The runner that a spraying drone lands on, two per drone, 4,000 a year. Measure from its middle.

Two leg fittings grip it, centred 64 mm either side. Each is 52 mm long, bored 20 mm, and has an M3 bolt straight through the runner's axis; the two bolts are parallel and lie 21° off level. Outside each fitting goes a soft ground sleeve, 157 mm long. A push-in plug, made to suit, closes each end with a 5 mm thick head, and the sleeve finishes flush with that head.

Landing at twice full weight puts 245 N on one runner, shared by its two sleeves. The loaded drone, with its weight at most 460 mm up, must also stand nose-up or nose-down on a 20° slope. Wet stubble, mud and pesticide are normal. Keep it light.

Slope first: 460 × tan 20° = 167 mm is the least half-length. The sleeves ask for more. The fitting ends 90 mm from the middle, and 157 mm of sleeve less the 5 mm plug head brings me to 242 mm. I take 250 mm, so 500 mm in all, with 8 mm to spare beside each fitting.

The fittings fix the outside at 20 mm. For the wall I try 1.5 mm: a section modulus of 375 mm³. Each sleeve carries 123 N, centred about 112 mm from the bolt hole, so the tube sees 13.8 N·m there and 37 MPa. That is low for 6063-T6, and it leaves room for a landing on one end.

The two 3.2 mm bolt holes lie near the tube's sides, where a vertical load bends it least. So this is plain extruded tube, sawn, drilled at 128 mm pitch and anodised against the spray. It needs no bends and no end forming.

CAD program (CadQuery, mm):

```python
"""Skid, drawn along X from its middle. The bolt holes stand upright here, along Z; on the drone they lie 21° off level."""

import cadquery as cq

M3_CLEAR = 3.2
LEG_Y = 64
GEAR_D = 20
GEAR_WALL = 1.5
SKID_L = 500
GEAR_BORE = GEAR_D - 2 * GEAR_WALL


def make_skid():
    bolt_holes = (
        cq.Workplane("XY")
        .pushPoints([(-LEG_Y, 0), (LEG_Y, 0)])
        .circle(M3_CLEAR / 2)
        .extrude(GEAR_D, both=True)
    )
    return (
        cq.Workplane("YZ")
        .circle(GEAR_D / 2)
        .circle(GEAR_BORE / 2)
        .extrude(SKID_L / 2, both=True)
        .cut(bolt_holes)
    )


result = make_skid()
```
